- End fitting of a light levelling rod in a picking robot: it joins a carbon tube to a screwed rod end.
- Datum: the face that bears on the rod end's shim ring, which is 14 mm across.
- An M8 stud reaches 15 mm in from that face.
- The tube, 14 mm outside, starts 17 mm in.
- One 3.2 mm blind rivet secures it, 39 mm in. Its grip range is 6.5 to 8.5 mm, and it sets against the 8 mm bore of a plug inside the tube.
- Pull and push of up to 220 N, reversing with each stroke.
- Dry hall, wiped clean. 480 a year.

This is a plain turned piece in 6061-T6, anodised so that it doesn't corrode against the carbon.

The tube's socket is 14.2 mm wide, for 0.1 mm of glue all round, and holds 32 mm of tube. The glue then sees 220 / (π × 14 × 32) = 0.16 MPa, so the rivet is only a safeguard. The bore runs 0.5 mm deeper than the tube's end, so that the bonding jig, not the floor, sets the rod's length.

A 21 mm outside gives the rivet a grip of 6.9 mm at the edge of its hole, inside its range. The overall length of 49 mm leaves 10 mm beyond the rivet's centre.

In front the sleeve tapers over 6 mm to a 15 mm nose, which covers the whole 14 mm shim. The M8 thread runs through to the socket, 16.5 mm, enough for the 15 mm of stud.

The model, in CadQuery:

```python
"""Stabiliser sleeve."""

import cadquery as cq

LEAD = 0.5  # lead-in chamfer
BOND = 0.2  # glue gap, on the diameter
JIG_GAP = 0.5  # under the end of a bonded tube, so that the bonding jig sets its place
RIVET_HOLE = 3.3
STABILISER_D = 14
SLEEVE_WALL, SLEEVE_L, SLEEVE_RIVET = 3.5, 49, 39
SLEEVE_NOSE = (15, 6, 8)  # diameter, length of the taper, radius behind it
SLEEVE_FLOOR = 17

tube = STABILISER_D

outer, (nose, taper, blend) = tube / 2 + SLEEVE_WALL, SLEEVE_NOSE
section = (
    cq.Sketch()
    .polygon([(0, 0), (nose / 2, 0), (outer, taper), (outer, SLEEVE_L - LEAD), (outer - LEAD, SLEEVE_L), (0, SLEEVE_L), (0, 0)])
    .vertices(cq.selectors.NearestToPointSelector((outer, taper, 0)))
    .fillet(blend)
    .reset()
)
sleeve = (
    cq.Workplane("XZ")
    .placeSketch(section)
    .revolve(360, (0, 0, 0), (0, 1, 0))
    .faces(">Z")
    .workplane(origin=(0, 0, SLEEVE_L))
    .cboreHole(8, tube + BOND, SLEEVE_L - SLEEVE_FLOOR + JIG_GAP)  # M8
    .faces(">Z")
    .edges(cq.selectors.RadiusNthSelector(0))
    .chamfer(LEAD)
)

# Drilled in each piece here; the maker lines them up for bonding, and runs the drill through all layers again once the glue has cured
rivet_hole = (
    cq.Workplane("YZ", origin=(outer, 0, SLEEVE_RIVET))
    .circle(RIVET_HOLE / 2)
    .extrude(-(outer - RIVET_HOLE))
)

result = sleeve.cut(rivet_hole)
```
